Each side of a robot's wrist has a drive recess closed by a moulded cover, and dust must stay out. Take the middle of the oval as datum, x along it. The recess is a slot with round ends on centres at x = ±67.5 mm, 77 mm wide. The cover's rim follows the same centres at 98 mm wide. Five M4 screws hold it, at (−101.2, ±28.3), (25.5, ±44) and (111.5, 0). Round each screw the cover has a collar 6.8 mm across and 1 mm high that lands on the metal. The seal goes between rim and metal, 240 a year.

The collars hold the cover 1 mm off the metal, so they set the squeeze and the seal only has to be thicker than that. Closed-cell EPDM foam, 1.5 mm thick, is pressed by a third, which a plastic cover can bear without bowing between its screws.

The shape is cut flat from sheet. Its outside follows the cover's rim, 98 mm wide, and its inside the recess, 77 mm wide. That leaves a band of 10.5 mm, wide enough to stay in one piece round the screws.

Five 7 mm holes let the collars through to the metal, with 1.5 mm of foam left outside them. The collars also locate the gasket, so it needs neither groove nor glue.

The model, in build123d:

```python
"""Oval gasket. The middle of the oval lies at x = 572.5, y = 0."""

import math
from build123d import *

FOREARM = 640
GASKET_T = 1.5
OVAL_X = 505
OVAL_R = 49
OVAL_SCREW_R = 44
OVAL_COLLAR_D = 7  # the hole for the cover's collar round each screw, 0.2 wider than the collar
RECESS_R = 38.5


def polar(r, angle):
    return r * math.cos(math.radians(angle)), r * math.sin(math.radians(angle))


OVAL_SCREWS = [(OVAL_X + x, z) for x, z in (polar(OVAL_SCREW_R, 140), polar(OVAL_SCREW_R, 220))] + [(598, OVAL_SCREW_R), (598, -OVAL_SCREW_R), (FOREARM + OVAL_SCREW_R, 0)]

with BuildPart() as gasket:
    with BuildSketch():
        with Locations(((OVAL_X + FOREARM) / 2, 0)):
            SlotCenterToCenter(FOREARM - OVAL_X, 2 * OVAL_R)
            SlotCenterToCenter(FOREARM - OVAL_X, 2 * RECESS_R, mode=Mode.SUBTRACT)
        with Locations(OVAL_SCREWS):
            Circle(OVAL_COLLAR_D / 2, mode=Mode.SUBTRACT)
    extrude(amount=GASKET_T)

result = gasket.part
```
